This part closes either end of a slotted air cylinder, feeds it, and bolts it to the machine. Datum: joint face, mounting face (height 0), centreline.

Tube: 46 x 38.5 mm, bore 25 at height 20, sealed by an O-ring of 22 x 2. M4 x 35 screws go into it at (12, 31.5), (-12, 31.5) and (-11, 6). Two 4.5 mm air passages run along it at (±16.3, 12.4), each sealed at the joint face by an O-ring of 4.5 x 1.5.

Machine: screws at x ±21, 23 mm from the joint, M6 from below or M5 from above. Rc 1/8 ports on both sides and the end, and an Rc 1/16 port in the underside at x 15.5, 6.5 mm from the joint.

On the bore axis sits a hollow cushion boss with an 8 mm stem 11 mm long, barbed at its end. Trapped air must escape past an M4 x 0.5 needle that shuts a 2.5 mm hole and is set from one side; a stop plate hangs over the top.

A belt 8.7 wide and a band at height 36.7 end here, under a 22 mm wide clamp that two M3 screws hold at x ±7, 15.4 mm from the joint. Proof pressure 1.2 MPa. 20,000 a year.

At 20,000 a year a permanent mould pays, and gravity casting in A356 gives sound metal around the air drillings. It is cast underside up for that reason, then turned, drilled and tapped square to its faces, and painted. One casting fits both ends.

The body is 53 x 30 x 39 mm, with a 24.8 mm spigot 8 mm long that carries the O-ring. A 5 mm cross drilling joins the side ports and meets an upright one that leads to the centre bore. The upright drilling starts at the underside, where a pressed ball shuts it.

A 2.5 mm bypass runs from the spigot's face to the needle, whose seat opens into the centre bore. Guide, thread and seat share one axis in the side face.

Each mounting hole is 5.6 mm from above and ends at an M6 thread cut in a 5.15 mm hole. An M5 screw still passes through that, so one hole serves both ways of mounting.

CAD program (build123d, mm):

```python
"""Head cover."""

import math
from typing import NamedTuple
from build123d import *

X, Y, Z = (1, 0, 0), (0, 1, 0), (0, 0, 1)
NEG_X, NEG_Y, NEG_Z = (-1, 0, 0), (0, -1, 0), (0, 0, -1)
SIDES = (1, -1)


class Thread(NamedTuple):
    d: float
    pitch: float
    drill: float


M3 = Thread(3, 0.5, 2.5)
M4_FINE = Thread(4, 0.5, 3.5)
RC_1_8, RC_1_16 = Thread(9.728, 0.907, 8.7), Thread(7.723, 0.907, 6.7)  # ISO 7-1 pipe threads, drawn parallel


class Bore(NamedTuple):
    """A hole from its mouth along a direction; sink is the diameter of a 90 degree lead-in."""

    at: tuple
    along: tuple
    d: float
    depth: float
    sink: float = 0
    flat: bool = False
    thread: Thread = None
    thread_depth: float = 0
    reamed: bool = False


def tapped(at, along, thread, thread_depth, depth, sink=0, flat=False):
    return Bore(at, along, thread.drill, depth, sink, flat, thread, thread_depth)


BORE = 25
BORE_R = BORE / 2
AXIS_Z = 20  # bore axis above the mounting face
TRACK_Z = 37
PASSAGE_X = 16.3
PASSAGE_Z = 12.4
HEAD_SCREWS = [(12, 31.5), (-12, 31.5), (-11, 6)]  # x, z
BAND_SEAT = 0.3
BAND_Z = TRACK_Z - BAND_SEAT
HEAD_L, HEAD_W, HEAD_H, HEAD_CORNER_R = 30, 53, 39, 1
MOUNT_X, MOUNT_Y, MOUNT_D, MOUNT_SEAT_D, MOUNT_SEAT_DEPTH, MOUNT_THREAD = 21, HEAD_L - 7, 5.6, 9, 5.5, 9.5
MOUNT_M6 = Thread(6, 1, 5.15)  # ISO 965 6H at its widest, which an M5 screw from above passes; the through hole ends at the thread
PORT_Y, PORT_Z, UPPER_PORT_Z, PORT_THREAD, PORT_DEPTH = HEAD_L - 16, 12, 29, 7.5, 9
BLANK_PORT_D = 8.4  # cored for a version with both air connections at one end, left blind here
END_PORT_X, END_PORT_Z = HEAD_W / 2 - 14.5, 15
FLOOR_PORT_X, FLOOR_PORT_Y, FLOOR_SEAT_D, FLOOR_SEAT_DEPTH = 15.5, HEAD_L - 23.5, 11.4, 1.1
NEEDLE_Y = HEAD_L - 24.5  # in the side face, level with the bore axis, where a screwdriver passes under the adjuster
SPIGOT_D, SPIGOT_L, SPIGOT_LEAD = BORE - 0.2, 8, 0.6
GASKET_ID = 22
GASKET_Y = -4
GASKET_GROOVE_W = 2.65
SEAT_RING_ID, SEAT_RING_CORD, SEAT_RING_DEPTH = 4.5, 1.5, 1.15  # O-rings round the passages
GALLERY_D, CENTRE_D, END_GALLERY_D, BYPASS_D, BYPASS_X = 5, 5.5, 6, 2.5, 7.5  # air drillings
UPPER_GALLERY_D, UPPER_GALLERY_Z = 3.5, 26.5  # passes under a head screw
BALL_D, BALL_SINK, BALL_PRESS = 6, 3.5, 0.07  # shuts the upright drilling from below
HEAD_SCREW_SEAT_D, HEAD_SCREW_SEAT_Y = 7.5, HEAD_L - 4.5
RECESS_W, BELT_GROOVE_W = 22.6, 9
CORE_DRAFT = 3
PLATE_SCREW_X = 7
PLATE_SCREW_Y = 15.4
BOSS_D = 8
BOSS_SEAT_L = 11
BARB_GROOVE_D = 9
BARB_GROOVE_W = 1.5
NEEDLE_BORE_D, NEEDLE_BORE_X, NEEDLE_THREAD_X, NEEDLE_SEAT_X, NEEDLE_SEAT_D, NEEDLE_SEAT_L = 4.9, 15.5, 9.5, 5, 2.5, 3.5
NEEDLE_MOUTH_D = 6
NEEDLE_MOUTH_X = 25
SMALL_PLUG_L = 6


def port(at, along):
    return tapped(at, along, RC_1_8, PORT_THREAD, PORT_DEPTH, sink=10, flat=True)


def on_needle_axis(x):
    return (x, NEEDLE_Y, AXIS_Z)


PORT_FLOOR_X = HEAD_W / 2 - PORT_DEPTH
HEAD_HOLES = {
    "joint face": [
        *[Bore((s * PASSAGE_X, 0, PASSAGE_Z), Y, SEAT_RING_ID + 2 * SEAT_RING_CORD + 0.3, SEAT_RING_DEPTH, flat=True) for s in SIDES],
        Bore((PASSAGE_X, 0, PASSAGE_Z), Y, 4, PORT_Y),
        Bore((BYPASS_X, -SPIGOT_L, AXIS_Z), Y, BYPASS_D, SPIGOT_L + NEEDLE_Y),
    ],
    "end": [
        *[Bore((x, HEAD_L, z), NEG_Y, HEAD_SCREW_SEAT_D, HEAD_L - HEAD_SCREW_SEAT_Y, flat=True) for x, z in HEAD_SCREWS],
        *[Bore((x, HEAD_L, z), NEG_Y, 4.3, HEAD_L + 1) for x, z in HEAD_SCREWS],
        port((END_PORT_X, HEAD_L, END_PORT_Z), NEG_Y),
        Bore((END_PORT_X, HEAD_L, END_PORT_Z), NEG_Y, END_GALLERY_D, HEAD_L - PORT_Y + 1),
    ],
    "top": [
        *[Bore((s * MOUNT_X, MOUNT_Y, HEAD_H), NEG_Z, MOUNT_SEAT_D, MOUNT_SEAT_DEPTH, flat=True) for s in SIDES],
        *[Bore((s * MOUNT_X, MOUNT_Y, HEAD_H), NEG_Z, MOUNT_D, HEAD_H - MOUNT_THREAD) for s in SIDES],
        *[tapped((s * PLATE_SCREW_X, PLATE_SCREW_Y, BAND_Z), NEG_Z, M3, 5, 6) for s in SIDES],
    ],
    "underside": [
        *[tapped((s * MOUNT_X, MOUNT_Y, 0), Z, MOUNT_M6, MOUNT_THREAD, MOUNT_THREAD + 3 * MOUNT_M6.pitch, sink=6.4) for s in SIDES],
        Bore((FLOOR_PORT_X, FLOOR_PORT_Y, 0), Z, FLOOR_SEAT_D, FLOOR_SEAT_DEPTH, flat=True),
        tapped((FLOOR_PORT_X, FLOOR_PORT_Y, FLOOR_SEAT_DEPTH), Z, RC_1_16, SMALL_PLUG_L + 0.7, 9.5),
        Bore((0, PORT_Y, 0), Z, BALL_D - BALL_PRESS, BALL_SINK + BALL_D / 2 + 0.2, sink=BALL_D + 1, flat=True, reamed=True),
        Bore((0, PORT_Y, 0), Z, GALLERY_D, UPPER_GALLERY_Z + 1),
    ],
    "needle side": [
        *[port((HEAD_W / 2, PORT_Y, z), NEG_X) for z in (PORT_Z, UPPER_PORT_Z)],
        Bore((PORT_FLOOR_X, PORT_Y, PORT_Z), NEG_X, GALLERY_D, 2 * PORT_FLOOR_X + 0.5, flat=True),
        Bore((PORT_FLOOR_X, PORT_Y, UPPER_GALLERY_Z), NEG_X, UPPER_GALLERY_D, PORT_FLOOR_X, flat=True),
    ],
    "needle": [
        Bore(on_needle_axis(HEAD_W / 2), NEG_X, NEEDLE_MOUTH_D, HEAD_W / 2 - NEEDLE_MOUTH_X, flat=True),
        Bore(on_needle_axis(NEEDLE_MOUTH_X), NEG_X, NEEDLE_BORE_D, NEEDLE_MOUTH_X - NEEDLE_BORE_X, sink=NEEDLE_BORE_D + 0.6, flat=True, reamed=True),
        tapped(on_needle_axis(NEEDLE_BORE_X), NEG_X, M4_FINE, NEEDLE_BORE_X - NEEDLE_THREAD_X, NEEDLE_BORE_X - NEEDLE_SEAT_X, flat=True),
        Bore(on_needle_axis(NEEDLE_SEAT_X), NEG_X, NEEDLE_SEAT_D, NEEDLE_SEAT_L, flat=True, reamed=True),
    ],
    "plain side": [port((-HEAD_W / 2, PORT_Y, PORT_Z), X)],
    "axis": [
        Bore((0, -SPIGOT_L, AXIS_Z), Y, BOSS_D, BOSS_SEAT_L, sink=BOSS_D + 0.8, flat=True),
        Bore((0, -SPIGOT_L, AXIS_Z), Y, CENTRE_D, SPIGOT_L + PORT_Y + 3),
    ],
}


def outline(corners):
    """A closed outline through (u, v) or (u, v, corner radius)."""
    with BuildSketch() as sketch:
        Polygon(*[corner[:2] for corner in corners], align=None)
        for u, v, radius in (corner for corner in corners if len(corner) == 3):
            fillet(sketch.vertices().sort_by_distance((u, v, 0))[0], radius)
    return sketch.sketch


def both_sides(half):
    return [*half, *[(-corner[0], *corner[1:]) for corner in reversed(half)]]


def across(y):
    """The plane across the tube at y: x to the right, z up, its normal toward -y."""
    return Plane.XZ.offset(-y)


def drill(bores):
    for bore in bores:
        r, mouth = bore.d / 2, (bore.thread.d if bore.thread else bore.d) / 2
        corners = [(0, 0), (bore.sink / 2, 0), (mouth, bore.sink / 2 - mouth)] if bore.sink else [(0, 0), (mouth, 0)]
        if bore.thread:
            corners += [(mouth, bore.thread_depth), (r, bore.thread_depth)]
        corners += [(r, bore.depth), (0, bore.depth + (0 if bore.flat else r / math.tan(math.radians(59))))]
        mouth_plane = Plane(bore.at, z_dir=bore.along)
        revolve(mouth_plane * (Plane.XZ * outline(corners)), Axis(bore.at, bore.along), mode=Mode.SUBTRACT)


def head_casting(stock=0):
    """The head before it is drilled, with stock on the underside, the joint face and the spigot."""
    with BuildPart() as head:
        with BuildSketch(Plane.XY.offset(-stock)):
            with Locations((0, (HEAD_L - stock) / 2)):
                Rectangle(HEAD_W, HEAD_L + stock)
        extrude(amount=HEAD_H + stock)
        top, end = head.faces().sort_by(Axis.Z)[-1], head.faces().sort_by(Axis.Y)[-1]
        fillet([*top.edges().filter_by(Axis.Y), *end.edges().sort_by(Axis.Z)[1:]], HEAD_CORNER_R)
        with BuildSketch(across(0)):
            with Locations((0, HEAD_H)):
                Rectangle(RECESS_W, 2 * (HEAD_H - BAND_Z))
            add(outline(both_sides([(BELT_GROOVE_W / 2, AXIS_Z + BORE_R - 2), (BELT_GROOVE_W / 2 + 0.15, BAND_Z)])))
            with Locations((0, AXIS_Z)):
                Circle(BORE_R, mode=Mode.SUBTRACT)
        extrude(amount=HEAD_L, both=True, mode=Mode.SUBTRACT)
        with BuildSketch(across(0)):
            with Locations((0, AXIS_Z)):
                Circle(SPIGOT_D / 2 + 2 * stock)
        extrude(amount=SPIGOT_L + stock, taper=2 if stock else 0)
        with BuildSketch(Plane.YZ.offset(-HEAD_W / 2)):
            with Locations((PORT_Y, UPPER_PORT_Z)):
                Circle(BLANK_PORT_D / 2)
        extrude(amount=PORT_DEPTH, taper=CORE_DRAFT, mode=Mode.SUBTRACT)
    return head.part


with BuildPart() as head:
    add(head_casting())
    chamfer(head.faces().sort_by(Axis.Y)[0].edges(), SPIGOT_LEAD)
    with BuildSketch(across(GASKET_Y)):
        with Locations((0, AXIS_Z)):
            Circle(BORE_R)
            Circle(GASKET_ID / 2, mode=Mode.SUBTRACT)
    extrude(amount=GASKET_GROOVE_W / 2, both=True, mode=Mode.SUBTRACT)
    for bores in HEAD_HOLES.values():
        drill(bores)
    drill([Bore((0, BOSS_SEAT_L - SPIGOT_L, AXIS_Z), NEG_Y, BARB_GROOVE_D, BARB_GROOVE_W, flat=True)])

result = head.part
```
